A clockwork toy is kept from running away by a weighted lever that rocks to and fro. This wheel does the rocking.

- The lever carries two round pins, 1.6 mm thick. With the lever in mid-swing they stand 5.9 mm from the wheel's axis, 33.75 degrees to either side of the line to the lever's pivot, which is 8.5 mm away.
- The lever swings up to 12 degrees each way. The wheel has to push one pin out and then meet the other, without end.
- Along the axis, 1.55 mm is free between the lever's face and the pins' tips.
- The wheel is staked on a 1.9 mm square with 0.4 mm corner radii, against a shoulder.
- Torque up to 2 N mm at about 350 rpm.
- Oil at assembly only; 50,000 a year.

The pins span 67.5 degrees. To release one while the other is about to be met, that span must be a whole number of teeth and a half. Eight teeth, 45 degrees apart, make it one and a half.

The shape is a plain eight-pointed star, laid out at 5.7 mm radius with 4 mm roots. The points are rounded by 0.3 mm, which brings them to about 5.5 mm. The pins reach in to 5.9 - 0.8 = 5.1 mm, so they overlap the points by 0.4 mm at mid-swing. The round points slide along the pins instead of digging in, and the symmetrical teeth work either way up.

The push at a point is 2/5.5 = 0.36 N, so 0.5 mm DC01 is ample and leaves room for the staking. The star and its 1.95 mm square hole are stamped, then tumbled and zinc plated.

CAD program (build123d, mm):

```python
"""Escape wheel."""

from math import acos, cos, degrees, radians, sin
from build123d import *

PLATE = 0.5  # steel of motor plates, wheels and legs
LEG_Y = 3.8
MODULE, MAIN_TEETH, SECOND_TEETH, PINION_TEETH = 0.4, 48, 37, 8
FIRST_CENTRES = MODULE * (MAIN_TEETH + PINION_TEETH) / 2
ARBOR = (-2, 47.5)  # y, z of the mainspring arbor's axis
SECOND_WAY = 102
ESCAPE_WAY = 90
PALLET_WAY = -17
CRANK_WAY = -degrees(acos((LEG_Y - ARBOR[0]) / FIRST_CENTRES))


def polar(radius, angle, about=(0, 0)):
    return about[0] + radius * cos(radians(angle)), about[1] + radius * sin(radians(angle))


SLIDE = 0.05
WHEEL_SQUARE = 1.9
WHEEL_SQUARE_R = 0.4
STAR_TEETH, STAR_R, STAR_ROOT_R = 8, 5.7, 4


def meshing(turn, way, teeth):
    """How a pinion stands that meshes, toward `way`, with a wheel that is turned by `turn`."""
    return way + 180 + 180 / PINION_TEETH - (turn - way) * teeth / PINION_TEETH


MAIN_TURN = meshing(0, CRANK_WAY, MAIN_TEETH) * PINION_TEETH / MAIN_TEETH
SECOND_TURN = meshing(MAIN_TURN, SECOND_WAY, MAIN_TEETH)
ESCAPE_TURN = meshing(SECOND_TURN, ESCAPE_WAY, SECOND_TEETH)
WHEEL_HOLE = (WHEEL_SQUARE + SLIDE, WHEEL_SQUARE + SLIDE, WHEEL_SQUARE_R)

with BuildPart() as wheel:
    with BuildSketch() as star:
        Polygon(*[polar(STAR_ROOT_R if k % 2 else STAR_R, PALLET_WAY - ESCAPE_TURN + 180 * k / STAR_TEETH) for k in range(2 * STAR_TEETH)], align=None)
        fillet(star.vertices(), 0.3)
        RectangleRounded(*WHEEL_HOLE, mode=Mode.SUBTRACT)
    extrude(amount=PLATE)

result = wheel.part
```
